This is the upper of two flat arms in a folding stay that holds a kennel's roof open. Datum: the knee axis, with the roof pivot 136 mm away along the arm. Sizes in mm.

- Roof pivot: rivet with a 5 shoulder. Knee: rivet with a 6 shoulder. Both need 0.2 of play a side.
- The lower arm lies flat alongside, 0.2 away. It has two seats for 4 mm balls, on this arm's centre line, 7.5 each side of the knee. This arm must carry the balls round with it, including when they roll out of the seats onto the lower arm's face.
- A stop tab on the lower arm meets this arm's edge 20 to 22 from the knee, 7 off the centre line.
- The locked stay may be jerked with 190 N. The knee then stands 14.2 off the line of pull.
- Outdoors, greased at the knee only.
- 20,000 a year.

The balls decide the thickness. Out of its seat, a ball's centre stands 2 off the lower arm. This arm begins at 0.2, so 2 mm sheet reaches 2.2 and still surrounds the ball's widest part. Sheet of 1.5 would stop at 1.7.

The ball guides are 4.2 holes, 7.5 each side of the 6.4 knee hole. They need an eye of R12, which leaves 2.2 of steel inside them and 2.4 outside. The eye blends into the 14 wide arm by 12.5 from the knee, so the stop tab meets a straight edge.

Under 190 N the offset knee bends the arm edgewise: 190 x 14.2 = 2,700 N mm on 65 mm³ is 41 MPa, plus 7 from the pull. The sideways offset between the arms adds to this. I estimate 100 MPa in all, well inside S355 steel.

At this volume a progressive die pierces and blanks it. Nickel plating protects it outdoors.

The part in CadQuery (millimetres):

```python
"""Upper arm. The origin is at the roof pivot; the knee axis, the brief's datum, is at x = 136."""

import cadquery as cq

LEFT = -1
RIGHT = 1
SIDES = (LEFT, RIGHT)
ARM_L, ARM_W, ARM_T, KNEE_R = 136, 14, 2, 12
PLAY = 0.2  # a side, in the pivots
PIVOT_D = 5
KNEE_D = 6
BALL_D = 4
BALL_X = 7.5


def arm_blank():
    knee = cq.Workplane("XY").center(ARM_L, 0).circle(KNEE_R).extrude(ARM_T)
    return (
        cq.Workplane("XY")
        .center(ARM_L / 2, 0)
        .slot2D(ARM_L + ARM_W, ARM_W)
        .extrude(ARM_T)
        .union(knee)
        .edges("|Z")
        .edges(cq.selectors.BoxSelector((ARM_L / 2, -KNEE_R, -1), (ARM_L - 1, KNEE_R, ARM_T + 1)))
        .fillet(KNEE_R / 2)
        .faces(">Z")
        .workplane(origin=(0, 0, 0))
        .hole(PIVOT_D + 2 * PLAY)
        .pushPoints([(ARM_L, 0)])
        .hole(KNEE_D + 2 * PLAY)
    )


def upper_arm():
    return (
        arm_blank()
        .faces(">Z")
        .workplane(origin=(0, 0, 0))
        .pushPoints([(ARM_L + s * BALL_X, 0) for s in SIDES])  # guides for the detent balls
        .hole(BALL_D + PLAY)
    )


result = upper_arm()
```
